This arm carries the right front wheel of a model car and takes the foot of its shock absorber. All places are from the hinge axis, a 4 mm brass tube 31 mm long through a fixed barrel 16.6 mm long. The wheel's ball joint is 39.8 mm outboard and 9.8 mm down: an M8 x 0.5 plug comes from below, a 7.4 mm seat with a 118° cone lies above it, and the stud leaves upward. The shock's ball, 4 mm wide and bored 2 mm, is 15.5 mm outboard and 3.8 mm down, in an eye 6.8 mm across and 3 mm thick, on a 5.3 mm shank that is flattened to 3 mm up to 4.8 mm from the ball's centre. The shank swings from 34° inboard to 20° outboard of upright. With the wheel held, the shock loads the arm with 123 N and the ball joint with about 53 N. It works in grit, must shine gold, and is needed 500 times a year.

Two loads meet here, the shock's near the hinge and the wheel's at the tip, and the arm has to look like gold. Plating-grade ABS is moulded with 1° of draft, half that in the shock's slot and the nut's pocket, and pocketed from below, with a roof of about 2 mm.

The legs stand 0.3 mm off the barrel and are 6.7 mm wide. They are reamed to 4.1 mm after moulding.

The shock's eye drops into a slot 11 mm long and 4.2 mm wide, long enough for the shank to swing. An M2 x 16 screw enters from a pad at the rear. Its lock nut lies in a moulded pocket and clamps the ball straight against the rear cheek, so the front cheek is not pulled in. The ball's end face is 2.65 mm across and the hole in the cheek 2.2 mm, which leaves 1.7 mm² of ABS to press on. That yields at about 70 N, so the screw is turned only until the ball has no play, and the lock nut keeps it there. A bore in the front ridge carries the screw's tip.

The tip is 5.7 mm thick, with 2.6 mm round the plug's thread. The section to prove with the 53 N load on the first mouldings is the pocketed one just outboard of the slot, 23 mm from the hinge: 53 N x 16.8 mm is 890 N mm, which on a section modulus of about 39 mm³ makes 23 MPa, where such ABS yields near 40 MPa. Beside the slot the cheeks are largely solid and see little more than half of that.

CAD program (FreeCAD, mm):

```python
"""Right lower arm."""

import math
import FreeCAD as App
import Part
from FreeCAD import Vector

LOWER_HINGE, LOWER_BALL, SHOCK_FOOT = (41, 13.5), (80.8, 3.7), (56.5, 9.7)
PITCH = {1.4: 0.3, 2: 0.4, 2.5: 0.45, 3: 0.5, 7: 0.5, 8: 0.5}
CLEAR = {2: 2.2, 2.5: 2.7}
NUT = {1.4: (3, 1.2), 2: (4, 1.6), 2.5: (5, 2), 3: (5.5, 2.4)}  # across flats, height
NYLON_COLLAR = {2: 0.6, 2.5: 0.75, 3: 1.6}  # of the lock nuts
DRILL_POINT = 118
LOWER_BARREL_HALF = 8.3
EYE_BALL_WIDTH = 4
DRAFT, ARM_EDGE_R = 1, 1
ARM_WALL, POCKET_R = 2, 0.5
ARM_HALF_WIDTH, ARM_TIP_R, ARM_THICK, LEG_PLAY = 15.3, 6.6, 5.7, 0.3
LOWER_LEG = LOWER_BARREL_HALF + LEG_PLAY
HINGE_BORE = 4.1
HINGE_CORED_D = 3.6  # as moulded, before reaming
PIN_HOLE_D, PIN_HOLE_Y, PIN_HOLE_DEPTH = 1.2, 5.2, 2.5
MARK_D, MARK_DEPTH, MARKS = 3.6, 0.15, [(32, -4.4), (20, -9.5), (21, 5)]  # ejector marks
FOOT_BOSS_R, FOOT_RIDGE_R, FOOT_SLOT, FOOT_PAD_Y = 2.6, 2, 11, 9.8
FOOT_RIDGE_END, FOOT_GAP, FOOT_SCREW, FOOT_NUT_PLAY, FOOT_TIP_BORE = -8.8, 4.2, 16, 0.15, 2.1
DISH_D, DISH_DEPTH, DISH_SHIFT = 7.8, 0.4, 1.7  # clears the collar of the ball's stud, which leans inboard when the arm hangs lowest
BALL_PLUG_D = 8
SEAT_BACK = 3.2
SEAT_FRONT = 1.5
SEAT_STOP_D = 6.4
SEAT_TAPPED = 3.6


def relative(point, origin):
    return (point[0] - origin[0], point[1] - origin[1])


def outline(corners, z=0, grow=0):
    """A closed wire at height z through corners (u, v) or (u, v, radius).

    The sides of a counterclockwise outline move outward by grow."""
    points = [Vector(corner[0], corner[1], z) for corner in corners]
    bends = []
    for i, corner in enumerate(corners):
        before = (points[i] - points[i - 1]).normalize()
        after = (points[(i + 1) % len(points)] - points[i]).normalize()
        cosine = before.dot(after)
        turn = before.x * after.y - before.y * after.x
        outward = Vector(before.y + after.y, -before.x - after.x, 0)
        point = points[i] + outward * (grow / (1 + cosine))
        if len(corner) > 2:
            radius = corner[2] + math.copysign(grow, grow * turn)
            reach = radius * abs(turn) / (1 + cosine)
            sagitta = radius / math.sqrt((1 + cosine) / 2) - radius
            middle = point + (after - before).normalize() * sagitta
            bends.append((point - before * reach, middle, point + after * reach))
        else:
            bends.append((point,))
    edges = []
    for i, bend in enumerate(bends):
        if len(bend) > 1:
            edges.append(Part.Arc(*bend).toShape())
        edges.append(Part.LineSegment(bend[-1], bends[(i + 1) % len(bends)][0]).toShape())
    return Part.Wire(edges)


def mirrored(corners):
    """Corners followed by their mirror images, in which the first coordinate changes its sign."""
    return [*corners, *[(-u, v) for u, v in reversed(corners)]]


def upright(wire):
    """The face within a wire, stood up in the XZ plane."""
    return Part.Face(wire).rotated(Vector(0, 0, 0), Vector(1, 0, 0), 90)


def nut_pocket(flats, rise, draft=0):
    """The section of a pocket that a nut drops into: its flats slide down the walls, and its lowest corner stops in a vee."""
    corner = flats / math.sqrt(3)
    return upright(outline([(0, -corner), *mirrored([(flats / 2, -corner / 2), (flats / 2 + (rise + corner / 2) * math.tan(math.radians(draft)), rise)])]))


TO_REAR = Vector(0, 1, 0)
TO_FRONT = Vector(0, -1, 0)
UP = Vector(0, 0, 1)
DOWN = Vector(0, 0, -1)


def hole(x, y, z, along, d, depth, tap=0, tap_depth=0, ream=0):
    """A hole that is cut in a jig after printing or moulding; depth is that of its full diameter."""
    return {"at": Vector(x, y, z), "along": along, "d": d, "depth": depth, "tap": tap, "tap_depth": tap_depth, "ream": ream}


def point_length(d):
    return d / 2 / math.tan(math.radians(DRILL_POINT / 2))


def drilled(holes):
    """What drills, reamers and taps take out."""
    chips = []
    for h in holes:
        chips.append(Part.makeCylinder((h["ream"] or h["d"]) / 2, h["depth"], h["at"], h["along"]))
        chips.append(Part.makeCone(h["d"] / 2, 0, point_length(h["d"]), h["at"] + h["along"] * h["depth"], h["along"]))
        if h["tap"]:
            chips.append(Part.makeCylinder(h["tap"] / 2, h["tap_depth"], h["at"], h["along"]))
    return chips[0].multiFuse(chips[1:]).removeSplitter()


def nose(a, b, centre_x):
    """The corner between a and b whose rounding is the arm's tip about the ball."""
    def touching(point, turn):
        aim = math.atan2(-point[1], centre_x - point[0]) + turn * math.asin(ARM_TIP_R / math.dist(point[:2], (centre_x, 0)))
        return math.tan(aim)
    ka, kb = touching(a, -1), touching(b, 1)
    x = (b[1] - a[1] + ka * a[0] - kb * b[0]) / (ka - kb)
    return (x, a[1] + ka * (x - a[0]), ARM_TIP_R)


LOWER_TIP = relative(LOWER_BALL, LOWER_HINGE)
FOOT = relative(SHOCK_FOOT, LOWER_HINGE)
LOWER_FACE = LOWER_TIP[1] - SEAT_BACK + ARM_THICK
ARM_START, ARM_END, ARM_LOW, ARM_HIGH = -12, 56, -15, 6  # bounds of the sketches
LOWER_TOP = [(-3.9, 3.9, 3.8), (2.6, 3.9, 3.8), (5.2, 0.9, 3), (29, LOWER_FACE, 45)]
LOWER_UNDER = [(-4, 0), (-3.6, -3, 3.4), (28, LOWER_FACE - ARM_THICK, 60)]
LOWER_FLANK = [(13.5, -ARM_HALF_WIDTH, 45), (22, 8.2, 10)]
LOWER_PLAN = [(ARM_START, -ARM_HALF_WIDTH), LOWER_FLANK[0], nose(*LOWER_FLANK, LOWER_TIP[0]), LOWER_FLANK[1], (FOOT[0] + 3.2, FOOT_PAD_Y, 2), (FOOT[0] - 3.2, FOOT_PAD_Y, 2), (6, ARM_HALF_WIDTH, 6),
              (ARM_START, ARM_HALF_WIDTH), (ARM_START, LOWER_LEG), (7.5, LOWER_LEG, 3), (7.5, -LOWER_LEG, 3), (ARM_START, -LOWER_LEG)]
LOWER_POCKETS = [[(5, -13.3, 1), (12.5, -13.1, 20), (34, -6.2, 1), (34, 4.8, 1), (22.5, 6, 1), (22.5, -4.2, 1), (19, -4.2, 1), (19, -8.5, 1), (12, -8.5, 1), (12, -4.2, 0.8), (9.5, -4.2, 1), (9.5, -10.5, 2), (5, -10.5, 1)],
                 [(4.5, 10.5, 0.8), (9.5, 10.5, 3.8), (9.5, 4.2, 1), (12.5, 4.2, 1), (12.5, 7.6, 1), (4.5, 14.2, 0.8)]]


def side_body(corners, start=ARM_START, drop=0, half_width=30, floor=ARM_LOW - 15):
    """All that lies under a side outline."""
    line = [(x, z - drop, *r) for x, z, *r in corners]
    lead = [(start, line[0][1])] if start < line[0][0] else []
    side = upright(outline([(start, floor), *lead, *line, (ARM_END, line[-1][1]), (ARM_END, floor)]))
    return side.translated(Vector(0, -half_width, 0)).extrude(Vector(0, 2 * half_width, 0))


def drafted(corners):
    """A plan outline, true to size at the hinge's height, that narrows upward."""
    slope = math.tan(math.radians(DRAFT))
    return Part.makeLoft([outline(corners, z, -z * slope) for z in (ARM_LOW, ARM_HIGH)], True, True)


def crown_rim(solid):
    """The edges where drafted walls meet the top."""
    rim = []
    for face in solid.Faces:
        u0, u1, v0, v1 = face.ParameterRange
        normal = face.normalAt((u0 + u1) / 2, (v0 + v1) / 2).normalize()
        if abs(normal.y) < 1e-6 and abs(normal.z - math.sin(math.radians(DRAFT))) > 1e-4 and normal.z > -0.5:
            rim.extend(face.Edges)
    return [edge for edge in rim if sum(edge.isSame(other) for other in rim) == 1 and edge.CenterOfMass.z > ARM_LOW + 0.1]


def arm_skin(plan, top):
    """The outside of an arm, before its underside is cut."""
    skin = drafted(plan).common(side_body(top, start=top[0][0])).Solids[0]
    return skin.makeFillet(ARM_EDGE_R, crown_rim(skin))


def arm_hollow(pockets, top):
    """The pockets under an arm, which leave an even wall."""
    under = side_body(top[1:], drop=ARM_WALL * 1.1)
    hollows = []
    for pocket in pockets:
        hollow = drafted(pocket).common(under).Solids[0]
        hollows.append(hollow.makeFillet(POCKET_R, crown_rim(hollow)))
    return Part.makeCompound(hollows)


def seat_core(tip):
    """The cored hole for a ball seat, which goes in from below; it is drilled to size later."""
    return Part.makeCone(SEAT_STOP_D / 2, SEAT_STOP_D / 2 + ARM_THICK * math.tan(math.radians(DRAFT)), ARM_THICK,
                         Vector(tip[0], 0, tip[1] - SEAT_BACK + ARM_THICK), DOWN)


def dish(tip):
    """A shallow recess on the knuckle's side of a tip."""
    return Part.makeCone(DISH_D / 2 - DISH_DEPTH, DISH_D / 2 + DISH_DEPTH, 2 * DISH_DEPTH,
                         Vector(tip[0] - DISH_SHIFT, 0, tip[1] - SEAT_BACK + ARM_THICK - DISH_DEPTH), UP)


def seat_hole(x, z):
    """Tapped for the plug; the drill's point leaves the cone on which the seat rests."""
    core = BALL_PLUG_D - PITCH[BALL_PLUG_D]
    return hole(x, 0, z - SEAT_BACK, UP, core, SEAT_BACK + SEAT_FRONT - point_length(core - SEAT_STOP_D), BALL_PLUG_D, SEAT_TAPPED)


HINGE_HOLE = hole(0, -ARM_HALF_WIDTH - 0.2, 0, TO_REAR, HINGE_BORE - 0.2, 2 * ARM_HALF_WIDTH + 3, ream=HINGE_BORE)
FOOT_NUT_END = -EYE_BALL_WIDTH / 2 - NUT[2][1] - NYLON_COLLAR[2] - FOOT_NUT_PLAY


def lower_arm_holes():
    """The last one carries the tip of the shock's screw."""
    return [HINGE_HOLE, seat_hole(*LOWER_TIP), hole(FOOT[0], FOOT_NUT_END, FOOT[1], TO_FRONT, FOOT_TIP_BORE, FOOT_SCREW - FOOT_PAD_Y + FOOT_NUT_END + 0.6)]


def ejector_marks():
    marks = [Part.makeCylinder(MARK_D / 2, -2 * ARM_LOW, Vector(x, y, ARM_LOW)) for x, y in MARKS]
    under = side_body(LOWER_TOP[1:], drop=MARK_DEPTH)
    return Part.makeCompound([mark.cut(under) for mark in marks])


def foot_nut_pocket():
    """Holds the lock nut that clamps the shock's ball against the rear cheek"""
    section = nut_pocket(NUT[2][0] + FOOT_NUT_PLAY, ARM_HIGH, DRAFT / 2)
    pocket = section.extrude(Vector(0, -ARM_HALF_WIDTH, 0))
    slope = math.tan(math.radians(DRAFT / 2))
    low, high = -5, ARM_HIGH + 1
    side = Part.Face(Part.makePolygon([
        Vector(-5, 1, low),
        Vector(-5, 1, high),
        Vector(-5, FOOT_NUT_END - high * slope, high),
        Vector(-5, FOOT_NUT_END - low * slope, low),
        Vector(-5, 1, low),
    ]))
    return pocket.common(side.extrude(Vector(10, 0, 0))).translated(Vector(FOOT[0], 0, FOOT[1]))


def lower_arm_moulding():
    fx, fz = FOOT
    arm = arm_skin(LOWER_PLAN, LOWER_TOP)
    for radius, start, end in ((FOOT_BOSS_R, FOOT_PAD_Y, 0), (FOOT_RIDGE_R, 0, FOOT_RIDGE_END)):  # boss and ridge over the shock's screw
        right, left = Vector(fx + radius, start, fz), Vector(fx - radius, start, fz)
        arch = Part.Arc(right, Vector(fx, start, fz + radius), left).toShape()
        foot = Part.makePolygon([left, left + Vector(0, 0, -2), right + Vector(0, 0, -2), right])
        boss = Part.Face(Part.Wire([arch, *foot.Edges])).extrude(Vector(0, end - start, 0))
        arm = arm.fuse(boss).removeSplitter()
    arm = arm.cut(ejector_marks())
    arm = arm.cut(side_body(LOWER_UNDER))
    arm = arm.cut(arm_hollow(LOWER_POCKETS, LOWER_TOP))

    slope = math.tan(math.radians(DRAFT / 2))
    x, y = fx - 0.5, (EYE_BALL_WIDTH - FOOT_GAP) / 2
    u, v = FOOT_SLOT / 2, FOOT_GAP / 2 + (ARM_HIGH - fz) * slope
    slot = [(x - u, y - v, 1), (x + u, y - v, 1), (x + u, y + v, 1), (x - u, y + v, 1)]
    arm = arm.cut(Part.makeLoft([outline(slot, z, (z - ARM_HIGH) * slope) for z in (ARM_LOW, ARM_HIGH)], True, True))

    arm = arm.cut(foot_nut_pocket())
    arm = arm.cut(Part.makeCylinder(CLEAR[2] / 2, FOOT_PAD_Y + 1, Vector(fx, 0, fz), TO_REAR))
    arm = arm.cut(seat_core(LOWER_TIP))
    arm = arm.cut(dish(LOWER_TIP))
    for y in (PIN_HOLE_Y, -PIN_HOLE_Y):
        arm = arm.cut(Part.makeCylinder(PIN_HOLE_D / 2, PIN_HOLE_DEPTH, Vector(LOWER_TIP[0], y, LOWER_FACE), DOWN))
    return arm.cut(Part.makeCylinder(HINGE_CORED_D / 2, 3 * ARM_HALF_WIDTH, Vector(0, -1.5 * ARM_HALF_WIDTH, 0), TO_REAR))


result = lower_arm_moulding().cut(drilled(lower_arm_holes()))
Part.show(result)
```
